This column stands at a rear corner of a delivery robot's body and joins its floor plate to its roof plate, 696.2 mm higher. With the datum at the centre of its foot (X across the robot, Y along it), two M5 screws enter each end at y ±15, by up to 11.2 mm; a shelf's flange lies against its inner face at x −7.5 and a plastic side panel's lugs against its outer face at x 7.5. The shelf is drawn up by an M4 screw that passes through the column at z 359.2, and M4 screws hold the panel at z 66.2, 256.2, 456.2 and 646.2, all at y 0. Four columns share an 80 N sideways push at the roof, and 4,000 of this one are needed a year.

The section is the same from end to end and needs two long screw holes, which an extrusion gives for nothing. I use 6063-T6, 15 × 40 mm, with a 4.2 mm port 15 mm either side of the middle. Sawing sets the length, and each port is tapped M5, 16 mm deep.

A 7 × 20 mm hollow lightens the middle and leaves 4 mm walls, enough for the panel's M4 threads. Those holes run right through, so one piece serves left and right. The shelf's hole is 4.5 mm, because its screw only passes.

If each column took a quarter of the push as a plain cantilever, it would see 20 × 696 = 14 N m. At a cross hole the section modulus is about 1,270 mm³, so the stress is 11 MPa.

The part in CadQuery (millimetres):

```python
"""Rear upright."""

import cadquery as cq

WALL = 3
SILL_Z1 = 283
PANEL_Z1 = 957
FLOOR_T = 4.76
CLEAR = {3: 3.4, 3.5: 4, 4: 4.5, 5: 5.5, 6: 6.6, 8: 9}
FLOOR_Z = 259
FLOOR_TOP = FLOOR_Z + FLOOR_T
ROOF_Z = 960
UPPER_BAY = (640, 955)
SHELF_TOP = UPPER_BAY[0] - WALL
SHELF_SCREW_Z = SHELF_TOP - 14
UPRIGHT_W = 15
UPRIGHT_L = 40
UPRIGHT_WALL = 4
PORT_PITCH = 30
UPRIGHT_H = ROOF_Z - FLOOR_TOP
PANEL_Z = (SILL_Z1 + PANEL_Z1) / 2
TONGUES = (-290, -100, 100, 290)


def upright():
    """A 15 x 40 extrusion with a screw port at each edge, tapped M5 from both ends."""
    core = (
        cq.Workplane("XY")
        .rect(UPRIGHT_W - 2 * UPRIGHT_WALL, 20)
        .extrude(UPRIGHT_H)
        .edges("|Z")
        .fillet(1)
    )
    ports = [(0, -PORT_PITCH / 2), (0, PORT_PITCH / 2)]
    return (
        cq.Workplane("XY")
        .rect(UPRIGHT_W, UPRIGHT_L)
        .extrude(UPRIGHT_H)
        .edges("|Z")
        .fillet(1)
        .cut(core)
        .cut(cq.Workplane("XY").pushPoints(ports).circle(2.1).extrude(UPRIGHT_H))
        .faces("<Z")
        .workplane(origin=(0, 0, 0))
        .pushPoints(ports)
        .hole(5, 16)
        .faces(">Z")
        .workplane(origin=(0, 0, 0))
        .pushPoints(ports)
        .hole(5, 16)
    )


def rear_upright_threads():
    return [(0, PANEL_Z + z - FLOOR_TOP) for z in TONGUES]


side = cq.Workplane("YZ", origin=(-UPRIGHT_W / 2, 0, 0))
shelf_hole = (
    side.center(0, SHELF_SCREW_Z - FLOOR_TOP).circle(CLEAR[4] / 2).extrude(UPRIGHT_W)
)
panel_holes = side.pushPoints(rear_upright_threads()).circle(4 / 2).extrude(UPRIGHT_W)

result = upright().cut(shelf_hole).cut(panel_holes)
```
